At a robot's elbow, torque arrives by a chain in the upper arm and has to go on into the forearm. This part carries it across, turning freely on the elbow's fixed shaft. Heights are measured outward from the forearm's floor.

- Shaft: 45 mm, steel. Bronze bushes 45 x 51 x 22 are to be used.
- Room: from the floor to the upper arm's wall at 77 mm, with a 2 mm thrust washer at each end.
- Outer sprocket: 14.6 mm wide, centred at 59.75 mm.
- Inner driven piece: either an equal sprocket centred at 17.25 mm, or a plate from the floor up to 14 mm. One sleeve must suit both.
- The sprockets measure 82 mm at the tooth roots; their bores follow this part.
- Between them, from 34 to 43 mm, it passes through cover holes of 71 mm.
- Torque: 790 N m rated, 1,200 N m when the clutch slips. Chain pull: 16 kN rated.
- No play when reversing. Ten a year.

1,200 N m would need long keys, and there are only 14.6 mm under each sprocket. So each end is a hexagon 60 mm across flats, milled 0.04 mm over size and pressed into the sprocket, which removes the play. Its corners are turned down to 68 mm.

Between the hexagons a 70 mm collar stops both sprockets at the right height and still passes the covers' holes with 0.5 mm all round. The sleeve is 72.8 mm long, which leaves 0.2 mm of end play between the washers.

Inside, a bush sits under each hexagon, so the chain pulls almost straight on to it: 16,000 N / (45 × 22 mm) = 16 MPa. The wall there is 4.5 mm at the flats. Taken as a tube of 60 by 51 mm, it sees 59 MPa in torsion when the clutch slips. I turn it from 42CrMo4, which also stands the pressure at the hexagon's edges.

CAD program (CadQuery, mm):

```python
"""Elbow sleeve. z points outward from the arm's middle, so the forearm's floor is at z = 89."""

import math
import cadquery as cq

PRESS = 0.02
LEAD_IN = 0.5
ARM_SPROCKET_W = 14.6
SLEEVE_HEX = 60
SLEEVE_OD = 70
UPPER_Z, FORK_CASE_Z = (131.5, 184), (75, 123.5)  # inner and outer face of each case
UPPER_FLOOR = 166
FORK_FLOOR = 89
UPPER_SPROCKET = (UPPER_Z[0] + UPPER_FLOOR - ARM_SPROCKET_W) / 2
FORK_SPROCKET = (FORK_FLOOR + FORK_CASE_Z[1] - ARM_SPROCKET_W) / 2
PIVOT_BUSH = (45, 51, 22)
THRUST_WASHER = (45.2, 58, 2)

SLEEVE_END = UPPER_FLOOR - THRUST_WASHER[2] - 0.2
ELBOW_START, ELBOW_COLLAR = FORK_FLOOR + THRUST_WASHER[2], FORK_SPROCKET + ARM_SPROCKET_W

SEAT_R = PIVOT_BUSH[1] / 2
BORE_R = 47 / 2
END_R = 68 / 2
COLLAR_R = SLEEVE_OD / 2

# (radius, z), with the chamfers drawn in
ELBOW_SLEEVE = [
    (SEAT_R, ELBOW_START + LEAD_IN),
    (SEAT_R + LEAD_IN, ELBOW_START),
    (END_R - 1, ELBOW_START),
    (END_R, ELBOW_START + 1),
    (END_R, ELBOW_COLLAR),
    (COLLAR_R, ELBOW_COLLAR),
    (COLLAR_R, UPPER_SPROCKET - LEAD_IN),
    (COLLAR_R - LEAD_IN, UPPER_SPROCKET),
    (END_R, UPPER_SPROCKET),
    (END_R, SLEEVE_END - 1),
    (END_R - 1, SLEEVE_END),
    (SEAT_R + LEAD_IN, SLEEVE_END),
    (SEAT_R, SLEEVE_END - LEAD_IN),
    (SEAT_R, SLEEVE_END - PIVOT_BUSH[2]),
    (BORE_R, SLEEVE_END - PIVOT_BUSH[2]),
    (BORE_R, ELBOW_START + PIVOT_BUSH[2]),
    (SEAT_R, ELBOW_START + PIVOT_BUSH[2]),
]


def flats(sides, across_flats, start, end):
    """The waste around a polygon, from start to end along z."""
    return (
        cq.Workplane("XY", origin=(0, 0, start))
        .circle(across_flats)
        .polygon(sides, across_flats / math.cos(math.pi / sides))
        .extrude(end - start)
    )


result = (
    cq.Workplane("XZ")
    .polyline(ELBOW_SLEEVE)
    .close()
    .revolve(360, (0, 0), (0, 1))
    .cut(flats(6, SLEEVE_HEX + 2 * PRESS, UPPER_SPROCKET, SLEEVE_END))
    .cut(flats(6, SLEEVE_HEX + 2 * PRESS, ELBOW_START, ELBOW_COLLAR))
)
```
